Four uprights stand on the corners of a small teaching robot's frame and carry an add-on module of 3 kg. Each stands on a 10 mm square corner block, from which an M3 screw rises 4.25 mm into its lower end on the centre line. The module's seat, also 10 mm square, lies 100 mm above the block and is held by an M3 screw on the same line. Two removable 3 mm panels meet each upright at right angles, in line with its middle; their edges reach 2.5 mm inside its faces and must slide in from above. One upright may have to take the whole 30 N, or the robot's own 27 N when it is lifted by the module. A blow on a panel can push one sideways with 42 N, 71 mm above the block. Indoor use; 200 a year.

Panels that slide in from above call for a groove along the full length, so I saw the upright from 10 x 10 mm slotted aluminium profile. Milling grooves into 200 solid bars would only copy what the profile already has.

The slots are 3.2 mm wide, which gives a 3 mm panel 0.2 mm of play, and 2.8 mm deep, which leaves 0.3 mm behind its edge. All four sides are slotted, so the piece fits any corner either way round.

The profile's 2.5 mm core hole is the tapping size for M3. Both ends are tapped 8 mm deep, well past the 4.25 mm that the lower screw needs. About 49 mm2 of metal remains in the section, so 30 N gives 0.6 MPa; the blow bends the foot with 3 N m, which makes about 30 MPa. The foot only butts on the block, so the lower screw must hold that moment: with the upright tipping over its edge, 5 mm from the centre line, the screw is pulled with 600 N. That is about 120 MPa in the M3 screw and 20 MPa of shear in the 4.25 mm of aluminium thread, which both bear. The cut must be square, because the ends are the seats. Black anodising finishes it.

The model, in CadQuery:

```python
"""Post. The origin is at mid-length; the end on the block is at z = -50."""

import cadquery as cq

BEAM = 10
POST_L = 100
SLOT_W, SLOT_DEPTH, SLOT_LIP, SLOT_ROOM, SLOT_FLOOR = 3.2, 2.8, 1.1, 5.7, 3
BEAM_R, BEAM_THREAD = 0.4, 8
M3 = 3
M3_CORE = 2.5


def slot_corners():
    """One T-slot of the profile, anticlockwise, as (outward, sideways)."""
    lip, floor = BEAM / 2 - SLOT_LIP, BEAM / 2 - SLOT_DEPTH
    half = [(BEAM / 2, SLOT_W / 2), (lip, SLOT_W / 2), (lip, SLOT_ROOM / 2), (floor + (SLOT_ROOM - SLOT_FLOOR) / 2, SLOT_ROOM / 2), (floor, SLOT_FLOOR / 2)]
    return half + [(u, -v) for u, v in reversed(half)]


length = POST_L

beam = cq.Workplane("XY").box(BEAM, BEAM, length).edges("|Z").fillet(BEAM_R)

slot = cq.Workplane("XY").polyline(slot_corners()).close().extrude(length / 2, both=True)
for angle in (0, 90, 180, 270):
    beam = beam.cut(slot.rotate((0, 0, 0), (0, 0, 1), angle))

result = (
    beam
    .faces(">Z").workplane(origin=(0, 0, 0)).hole(M3_CORE)
    .faces(">Z").workplane(origin=(0, 0, 0)).hole(M3, BEAM_THREAD)
    .faces("<Z").workplane(origin=(0, 0, 0)).hole(M3, BEAM_THREAD)
)
```
